A brush cutter's nylon clutch housing ends in a slit spigot that must grip the aluminium shaft tube. Two identical clamp halves, above and below, do the squeezing, so 80,000 are needed a year.

Sizes in mm, from the tube's axis and the clamp's middle:

- Spigot: 33 across at the middle, tapering 0.6° per side and narrowing forward; free for 18 forward and 20 back. Its slits lie at the two sides.
- Tube: 26 x 1.5.
- Top and bottom, at the middle, a 5.3 hole in the spigot lines up with a 5.0 hole in the tube. The clamp must also lock the two together through these.
- An 8 mm shaft spins inside the tube; stay outside radius 8.
- Loads: 45 N·m of twist about the tube when someone leans on the handlebar, and 200 N along it.
- Outdoors, wet, with engine vibration.

Die-cast A380 gives band, lugs and locking peg in one shot, with nothing to machine. The bore carries the spigot's own 0.6° taper, so it bears along the full 28 mm width.

The band is 4.25 mm thick. Lugs 8 mm thick take an M5 screw 24 mm to each side. Each half stops 0.6 mm short of the middle plane, which leaves 1.2 mm for the screws to take up before the lugs meet.

The peg is 4.8 mm at its tip and widens by 2° per side, so it enters both holes easily. It ends at radius 11, just through the tube's wall and well clear of the shaft. Friction should carry most of the twist. If it carried none, each peg would see 45 / 0.026 = 1.73 kN, or 90 MPa in shear. Bending is worse: the tube's surface lies 3.5 mm inside the band, and the nylon between, with play round the peg, props it little. On the peg's 5.18 mm root, 1.73 kN x 3.5 mm makes 440 MPa, while this alloy yields at about 160 and breaks at about 320. The pegs alone hold only some 16 N·m, so friction must carry at least 29 of the 45. The screws' tightness therefore matters and needs a test.

The part in CadQuery (millimetres):

```python
"""Tube clamp half."""

import math
import cadquery as cq

SPIGOT_D = 33
SPIGOT_DRAFT = 0.6
TUBE_CLAMP_W = 28
LUG_T = 8
SPLIT = 0.6
SADDLE_PEG = 5  # a saddle's peg keys it to the tube
TUBE_D = 26
TUBE_WALL = 1.5

bore = SPIGOT_D
width = TUBE_CLAMP_W
draft = SPIGOT_DRAFT
lug_span = bore / 2 + 7.5
saddle_lugs = [(0, lug_span), (0, -lug_span)]

# Saddle, with drafted ends
envelope = (
    cq.Workplane("XY", origin=(0, 0, SPLIT))
    .rect(width, 99)
    .extrude(40 - SPLIT, taper=1.5)
)
half = (
    cq.Workplane("YZ")
    .circle((bore + 8.5) / 2)
    .extrude(width, both=True)
    .intersect(envelope)
)

# Lugs
lug_outline = (
    cq.Sketch()
    .rect(11.5, 2 * lug_span + 11.5)
    .vertices()
    .fillet(4)
)
lugs = (
    cq.Workplane("XY", origin=(0, 0, SPLIT))
    .placeSketch(lug_outline)
    .extrude(LUG_T, taper=2)
)
half = half.union(lugs)

# Trough for the spigot, wider towards +X
flare = width * math.tan(math.radians(draft))
trough = cq.Solid.makeCone(
    bore / 2 - flare,
    bore / 2 + flare,
    2 * width,
    cq.Vector(-width, 0, 0),
    cq.Vector(1, 0, 0),
)
half = half.cut(cq.Workplane(obj=trough))

# Screw holes, 5.5 across at the top of the lugs
holes = (
    cq.Workplane("XY", origin=(0, 0, SPLIT))
    .pushPoints(saddle_lugs)
    .circle(5.5 / 2 + LUG_T * math.tan(math.radians(2)))
    .extrude(LUG_T, taper=2)
)
half = half.cut(holes)

# Peg, narrowing towards the tube
peg_r = (SADDLE_PEG - 0.2) / 2
peg_tip = TUBE_D / 2 - TUBE_WALL - 0.5
peg_h = bore / 2 + 1 - peg_tip
peg = cq.Solid.makeCone(
    peg_r,
    peg_r + peg_h * math.tan(math.radians(2)),
    peg_h,
    cq.Vector(0, 0, peg_tip),
    cq.Vector(0, 0, 1),
)

result = half.union(cq.Workplane(obj=peg))
```
